Two of these screens, 600 a year, stand at the discharge end of a two-row conveyor in a dry hall, each between a chain sprocket and the open middle where people's hands may be. With y toward discharge from the shaft axis and z up from the rail's underside, each mounts on the rail's inner side face, which ends at y = −52.1 and has lengthwise M6 nut slots at z = 40 and 66; a 25 mm shaft turns through it at y = 0, z = 62, and the sprocket behind it is 96 mm across the teeth, with a chain round it whose plastic covers reach 54.3 mm from the axis. A fixed sheet cover passes above, its underside falling at 8° from z = 108.5 at y = −48 to z = 98.3 at y = 25, and over that length the gap to it may be at most 5 mm without touching; the shaft's bearings sit elsewhere, so the screen carries only its own weight and chance knocks.

With no bearing to hold and nothing to support, a flat plate is enough. It is laser cut from 4 mm S235 and zinc plated, with no bends. Neither face differs from the other, so the same piece serves both rows.

The top edge does the guarding. From y = 25 back to y = −48 it rises at 8°, parallel to the cover and 4.2 mm below it, to a crest at about z = 104. A level edge at z = 94 would leave a gap of 14.5 mm at y = −48, enough for a finger.

The lower edge lies at z = 0, below the lowest teeth at z = 14 and the chain's covers at z = 7.7. The front edge at y = 48 is level with the tooth tips, but the covers pass up to 6.3 mm in front of it. The 35 mm hole leaves 5 mm round the shaft.

Two M6 screws in 6.6 mm holes, 12 mm behind the rail's end, hold the plate. Their nuts slide in the slots, so the plate can tilt until they are tight, and one degree of droop opens the gap at y = 25 to about 5.7 mm, which is too much. Tighten them with a straightedge holding the lower edge in line with the rail's underside. Ahead of y = 25 the edge drops at 45°, which bares up to 7.7 mm of the teeth and 14 mm of the chain round them, and the gap widens, so the reach from below must still be judged.

The model, in CadQuery:

```python
"""Inner drive plate."""

import math
import cadquery as cq

AXIS_Z = 62
RAIL_H = 100
SLOT_ZS = (40, 66)
IDLER_PLATE_T = 3
DRIVE_PLATE_T = 4
SHEET_CORNER_R = 2
PLATE_TOP = RAIL_H - 2 * IDLER_PLATE_T
PLATE_SLOPE_Y = 25
DRIVE_PLATE_NOSE = 48
INNER_PLATE_REAR = -76
INNER_PLATE_CREST_Y = -48  # the plate's top edge follows the sheet cover to here
PLATE_SCREW_Y = -64
SHAFT_HOLE_D = 35
GUARD_SLOPE = 8
CLEAR = {3: 3.4, 4: 4.5, 5: 5.5, 6: 6.6, 8: 9}

# Keeps fingers under the sheet cover from the sprocket
rise = (PLATE_SLOPE_Y - INNER_PLATE_CREST_Y) * math.tan(math.radians(GUARD_SLOPE))

plate = (
    cq.Workplane("YZ")
    .polyline([
        (INNER_PLATE_REAR, 0),
        (DRIVE_PLATE_NOSE, 0),
        (DRIVE_PLATE_NOSE, PLATE_TOP + PLATE_SLOPE_Y - DRIVE_PLATE_NOSE),
        (PLATE_SLOPE_Y, PLATE_TOP),
        (INNER_PLATE_CREST_Y, PLATE_TOP + rise),
        (INNER_PLATE_CREST_Y - rise, PLATE_TOP),
        (INNER_PLATE_REAR, PLATE_TOP),
    ])
    .close()
    .extrude(DRIVE_PLATE_T)
    .edges("|X")
    .fillet(SHEET_CORNER_R)
    .pushPoints([(PLATE_SCREW_Y, z) for z in SLOT_ZS])
    .circle(CLEAR[6] / 2)
    .cutBlind(DRIVE_PLATE_T)
    .pushPoints([(0, AXIS_Z)])
    .circle(SHAFT_HOLE_D / 2)
    .cutBlind(DRIVE_PLATE_T)
)

result = plate
```
